A fixed lid keeps dropped objects out of a positioning stage while the carriage runs round it, so it may touch nothing between its ends. It lies on two end plates, each 20 mm thick and 506 mm apart, with M3 threads 12 mm from their inner faces and 22 mm either side of the centreline. Measured from the plates' tops, the carriage leaves a slot from 2 mm below to 4.5 mm above, 139 mm wide, and moves at up to 1 m/s. The well beneath is 136 mm wide. The stage works in a clean room, and 300 lids are needed a year.

The lid has to span 506 mm inside a 6.5 mm slot, so sag decides. A flat 3 mm sheet of 5052-H32 sags 0.4 mm under its own weight even if its ends are free to tilt. That leaves nearly 1.6 mm below, and 1.5 mm above at the ends, where it doesn't sag. Folded edges would stiffen it, but would use up the little height there is.

It is 136 mm wide, which covers the well and leaves 1.5 mm to the carriage at each side. At 546 mm long, it ends flush with the end plates.

The blank is laser-cut; a mill then breaks the edges and countersinks four holes, so the M3 heads lie flush. Anodising insulates, so the countersinks and threads stay bare, and the screws bond the lid to the end plates. A hand that leans on the middle can still press it on to the deck.

The model, in CadQuery:

```python
"""Cover."""

import cadquery as cq

CLEAR = {2: 2.4, 3: 3.4, 4: 4.5, 6: 6.6}


def corners(x, y):
    return [(i * x, j * y) for i in (-1, 1) for j in (-1, 1)]


BASE_L = 506
END_T = 20
COVER_W, COVER_T, COVER_HOLE_X, COVER_HOLE_Y, COVER_SINK_D = 136, 3, 265, 22, 6.72

cover = (
    cq.Workplane("XY")
    .box(BASE_L + 2 * END_T, COVER_W, COVER_T, centered=(True, True, False))
    .faces(">Z")
    .workplane(origin=(0, 0, COVER_T))
    .pushPoints(corners(COVER_HOLE_X, COVER_HOLE_Y))
    .cskHole(CLEAR[3], COVER_SINK_D, 90)
)

result = cover
```
